- Each side of a conveyor is a stainless channel that opens outward. Where the conveyor passes through a robot cell's guard, the channel would let a hand slip in along it, so it has to be blocked there.
- Inside, the channel is 203.9 mm high and 33.5 mm deep from its web to the tips of its flanges. Its inner corners are rounded to 3 mm. The sheet is 3 mm 304.
- A guard panel with a cut-out stands 4 mm off the flange tips, so nothing may stick out past them.
- The block must stand a firm push by hand and daily wiping.
- There is one on each side of the conveyor, which makes 200 a year.

This is a small flat plate that stands across the channel and is welded in. Foam or a plastic plug could be pushed out by hand, and a weld can't.

I make it 202.9 mm high, 0.5 mm short of each flange, so it drops in even if the bends are a little off, and the weld still closes the gap. It is 33 mm wide, which fills the depth and ends 0.5 mm inside the flange tips, clear of the guard panel.

The corners are rounded to 4 mm, more than the channel's 3 mm. With sharp corners the plate would ride up on the bends and stand off the web.

It is laser-cut from 3.04 mm 304 like the channel, so the two weld evenly and don't rust at the seam. With a shape this plain, the same piece fits both sides.

CAD program (build123d, mm):

```python
"""Channel plate."""

import math
from functools import cache
from build123d import *

CLEAR = {3: 3.4, 4: 4.5, 5: 5.5, 6: 6.6, 8: 9, 10: 11, 12: 13.5, 16: 18}
GA11 = 3.04
WAYS = {"+x": (1, 0, 0), "-x": (-1, 0, 0), "+y": (0, 1, 0), "-y": (0, -1, 0), "+z": (0, 0, 1), "-z": (0, 0, -1)}
HERE = Location()


def placed(axis, u, v, w):
    return {"x": Vector(w, u, v), "y": Vector(u, w, v), "z": Vector(u, v, w)}[axis]


def outline(circles, inset=0, axis="z", level=0):
    """Straights and arcs round the circles, drawn in by inset, square to the axis."""
    rounds = [(complex(u, v), r - inset) for u, v, r in circles]
    if len(rounds) == 1:
        return Wire.make_circle(rounds[0][1], Plane(placed(axis, *circles[0][:2], level), x_dir=placed(axis, 1, 0, 0), z_dir=WAYS["+" + axis]))
    normals = []
    for (a, ra), (b, rb) in zip(rounds, rounds[1:] + rounds[:1]):
        sine = (ra - rb) / abs(b - a)
        normals.append((b - a) / abs(b - a) * complex(sine, -math.sqrt(1 - sine * sine)))
    edges, at = [], lambda p: placed(axis, p.real, p.imag, level)
    for k, (c, r) in enumerate(rounds):
        before, after, (c2, r2) = normals[k - 1], normals[k], rounds[(k + 1) % len(rounds)]
        turn = math.atan2((after / before).imag, (after / before).real) % math.tau - (math.tau if circles[k][2] < 0 else 0)
        middle = before * complex(math.cos(turn / 2), math.sin(turn / 2))
        edges += [Edge.make_three_point_arc(at(c + r * before), at(c + r * middle), at(c + r * after)),
            Edge.make_line(at(c + r * after), at(c2 + r2 * after))]
    return Wire(edges)


def rect(u0, u1, v0, v1, r):
    return [(u0 + r, v0 + r, r), (u1 - r, v0 + r, r), (u1 - r, v1 - r, r), (u0 + r, v1 - r, r)]


def section(points):
    """Half a section through the z axis, from (diameter, z)."""
    return Face(Wire.make_polygon([(d / 2, 0, z) for d, z in points]))


def spun(points, at=HERE):
    return at * Solid.revolve(section(points), 360, Axis.Z)


def rod(d, z0, z1, at=HERE, bore=0):
    return spun([(bore, z0), (d, z0), (d, z1), (bore, z1)], at)


def cut(tool, spots=(HERE,)):
    add([s * tool for s in spots], mode=Mode.SUBTRACT)


def holes(spots, d, depth):
    """Plain holes of a bought part or a sheet."""
    cut(rod(d, -depth, 0.01), spots)


def sheet(circles, thickness):
    extrude(Face(outline(circles)), amount=thickness, dir=(0, 0, 1))


def pierce(spots, d, thickness):
    holes([Pos(s.position.X, s.position.Y, thickness) for s in spots], d, thickness)


CONVEYOR_HIGH = 210
SIDE_FOOT = 35


def plain_plate(long, wide, thickness, corner=5, spots=(), d=CLEAR[8]):
    with BuildPart() as part:
        sheet(rect(-long / 2, long / 2, -wide / 2, wide / 2, corner), thickness)
        if spots:
            pierce(spots, d, thickness)
    return part.part


@cache
def make_channel_plate():
    """Shuts the way along the conveyor's side"""
    return plain_plate(SIDE_FOOT - 2, CONVEYOR_HIGH - 2 * GA11 - 1, GA11, 4)


result = make_channel_plate()
```
